- One sheet of the outer ring that closes the magnetic circuit of a servo motor's stator. The stack is also the motor's outer body.
- Datum: the shaft axis.
- Inside sits a toothed core, 50.03 across, with two round keys of 0.8 radius centred on a 50 circle at 0° and 180°. Its teeth are 3.8 wide. It is fitted while the ring is at 220 °C.
- Four M3 tie screws pass at (25, 15.5) and each quarter turn.
- Outside: at most 57.5 across flats, including 0.2 of paint per side.
- Mounting screws with heads up to 8 across pass along the corners at (23.57, 23.57).
- Flux alternates at 250 Hz; peak torque is 3.8 Nm.
- 450,000 sheets a year.

At 450,000 a year a progressive die is the only sensible tool. Flux is spread wider here than in the teeth, so 0.5 mm M400-50A strip is enough, and it needs fewer strokes per motor than thinner sheet.

The bore is 50 mm, which grips the core once the ring cools. Between bore and flat 3.55 mm of steel remains, and 2.65 mm behind the key notches. A tooth at its peak sends half its flux each way round the ring. But with twelve teeth to eight poles, neighbouring teeth peak a third of a cycle apart, and the ring between them reaches 0.58 of a tooth's peak flux, so 2.2 mm would match the tooth's own density. Even behind the notches there is more.

The corners are cut back to 19 mm from the axis planes, bare, for the mounting screws. A 4.2 mm root radius keeps 3.6 mm of steel on the diagonal, about as much as at the flats. The notches have 0.1 mm of play round the keys. Tie screw holes are 3.4 mm.

The part in OpenSCAD (millimetres):

```openscad
// Yoke lamination.

$fn = 192;

FRAME = 57.5;
HALF = FRAME / 2;
BAND = 38.4;  // flat between two corner recesses
BAND_EDGE_R = 1.2;
RECESS_R = 4;
PAINT = 0.2;  // on the finished stack, thick enough to close the joints between the sheets
M3_CLEAR = 3.4;
TIE_OUT = 25;  // one tie screw to a side, like a pinwheel
TIE_ASIDE = 15.5;
SHEET = 0.5;
YOKE_BORE = 50;
KEYS = 2;  // round keys on opposite teeth
KEY_R = 0.8;
KEY_PLAY = 0.1;

module four_ways() {
    for (k = [0 : 3]) rotate(90 * k) children();
}

// The outline of the bare stack, or with no inset of the painted one.
module stator_outline(inset = PAINT) {
    flat = HALF - inset;
    recess = BAND / 2 - inset;
    edge = BAND_EDGE_R - inset;
    recess_r = RECESS_R + inset;

    offset(r = edge) offset(delta = -edge)
        offset(r = -recess_r) offset(delta = recess_r)
            union() {
                square([2 * flat, 2 * recess], center = true);
                square([2 * recess, 2 * flat], center = true);
            }
}

module outer_lamination(bore) {
    difference() {
        stator_outline();
        circle(d = bore);
        four_ways() translate([TIE_OUT, TIE_ASIDE]) circle(d = M3_CLEAR);
    }
}

linear_extrude(SHEET)
    difference() {
        outer_lamination(YOKE_BORE);
        for (k = [0 : KEYS - 1])
            rotate(360 / KEYS * k)
                translate([YOKE_BORE / 2, 0]) circle(KEY_R + KEY_PLAY);
    }
```
